- Plate for a small two-wheeled balancing robot used in classrooms. The same part serves as the base and as the middle level; 8,000 a year.
- Datum: plate centre, x along the axle.
- M3 columns at x ±72, y ±35.5 join the levels.
- M3 posts for a 103 × 78 mm circuit board at x ±47.5, y ±35.
- Two motor brackets, M3 bolts at x ±41 and ±65, y ±15. Their flanges lie against the underside of the base from x ±36 to ±75, y ±20.
- Battery holder, M2.5 screws at x ±20, y 0. It stands on the middle level and covers 61.5 mm along x and 75 mm along y.
- Cable plugs of 13.9 × 4.6 mm must pass through near x 61, y ±24.5.
- Tyres turn beyond x ±85.
- Load: up to 20 N midway between the columns.
- Students must see through it and bolt on extra sensors. Hole positions change between school years without new tooling.

Visibility and changing hole positions point to clear acrylic, cut by laser: a new pattern is only a new file.

The outline is 154 × 81 mm. That leaves 8 mm to each tyre and covers the circuit board. At 4 mm thick, 20 N at mid-span gives 20 × 144/4 = 720 N·mm, about 3.5 MPa across the pair of holes near the middle, and about 1 mm of sag. A 3 mm plate would sag more than twice as far.

All round holes are 3.2 mm. Twelve are spares: four near each end and a pair in the middle of each long side. Not all are free on each level: the bracket flanges cover the eight end ones on the base, and the battery holder covers the four side ones on the middle level. That leaves eight for sensors on the middle level and four on the base. Of these four only two take M3 screws at the same time, one in each pair: the holes of a pair are 5 mm apart and an M3 nut is 5.5 mm wide. The plug slots are 15 × 6 mm, which leaves over 1 mm in both directions. There are four slots although one end would do, so the pattern is symmetrical and the plate can't be fitted the wrong way round.

The part in build123d (millimetres):

```python
"""Deck. Base and middle deck share one hole pattern."""

from build123d import *

DECK_L, DECK_W, DECK_T, DECK_R = 154, 81, 4, 5
COLUMN_X = 72
COLUMN_Y = 35.5
M3_HOLE = 3.2
CABLE_SLOT_X, CABLE_SLOT_Y, CABLE_SLOT_L, CABLE_SLOT_W = 61, 24.5, 15, 6
SPARE_X, SPARE_Y, TWIN_PITCH = (55, 69), 8, 5  # holes for extras: at both ends, and a pair in the middle of each long side
BRACKET_BOLTS = (8, 32)
BRACKET_BOLT_Y = 15
GEARBOX_X = 73
SHIELD_HOLE_X = 47.5
SHIELD_HOLE_Y = 35
CELL_PITCH = 20


def corners(x, y):
    return [(a * x, b * y) for a in (-1, 1) for b in (-1, 1)]


COLUMNS, SHIELD_HOLES = corners(COLUMN_X, COLUMN_Y), corners(SHIELD_HOLE_X, SHIELD_HOLE_Y)
BOLTS = [p for back in BRACKET_BOLTS for p in corners(GEARBOX_X - back, BRACKET_BOLT_Y)]
HOLDER_HOLES = [(-CELL_PITCH, 0), (CELL_PITCH, 0)]
DECK_HOLES = COLUMNS + SHIELD_HOLES + BOLTS + HOLDER_HOLES + [p for x in SPARE_X for p in corners(x, SPARE_Y)] + corners(TWIN_PITCH / 2, COLUMN_Y)
CABLE_SLOTS = corners(CABLE_SLOT_X, CABLE_SLOT_Y)

with BuildPart() as deck:
    with BuildSketch():
        RectangleRounded(DECK_L, DECK_W, DECK_R)
        with Locations(*DECK_HOLES):
            Circle(M3_HOLE / 2, mode=Mode.SUBTRACT)
        with Locations(*CABLE_SLOTS):  # a motor plug passes through
            RectangleRounded(CABLE_SLOT_L, CABLE_SLOT_W, 1, mode=Mode.SUBTRACT)
    extrude(amount=DECK_T)

result = deck.part
```
